- Stops a motor drive from breathing its own warm air again, inside a closed box.
- Datum: inside of the box's back wall, y = 0; the drive's underside, z = 0.
- Box: 291 mm wide inside, 2 mm inside radius at the back corners; a removable cover at y = 238.
- Drive: 200 mm wide, 220 deep, against the back wall. Its front corners are bevelled from y = 205 on. It draws 71 l/s in through its underside, where its cables also leave.
- A mounting tab, 180 mm wide and 3 thick, runs 27 mm down from the drive along the back wall.
- The drive goes in last: from the front, 32 mm high, then lowered.
- Fresh air comes from below, warm air is above.
- 600 a year.

The warm air must not get down past the drive's sides and front, so I put a flat shelf just under it, with its top 1 mm below the drive. It is 2 mm DC01 sheet, laser cut, welded to the box's walls and painted with them. It needs no fold.

The window under the drive is 186 x 204 mm. It passes 71 l/s at 1.9 m/s, and the cables too. It is open to the back wall, because the mounting tab has to drop through it when the drive is lowered; 186 mm gives that tab 3 mm a side. The front edge of the window stops at y = 204, just before the drive's bevels begin, so they open no gap.

The shelf is 291 mm wide and 237 deep, which leaves 1 mm to the cover. Its back corners are cut off by 2 mm to clear the walls' radius. A little air still slips through the 1 mm gaps.

CAD program (CadQuery, mm):

```python
"""Baffle. Shuts the way round the drive, from the back wall at y = 0 to the cover.

Here z = 0 is the shelf's own underside, 3 mm below the drive's.
"""

import cadquery as cq

SHEET = 2
BOX_W = 295
BOX_DEPTH = 240
DRIVE = (200, 560, 220)
DRIVE_TAB = (180, 27)

outline = (
    cq.Workplane("XY")
    .box(BOX_W - 2 * SHEET, BOX_DEPTH - SHEET - 1, SHEET, centered=(True, False, False))
    .edges("|Z and <Y")
    .chamfer(SHEET)
)
opening = (
    cq.Workplane("XY")
    .box(DRIVE_TAB[0] + 6, 2 * (DRIVE[2] - 16), SHEET, centered=(True, True, False))
    .edges("|Z")
    .fillet(4)
)

result = outline.cut(opening)
```
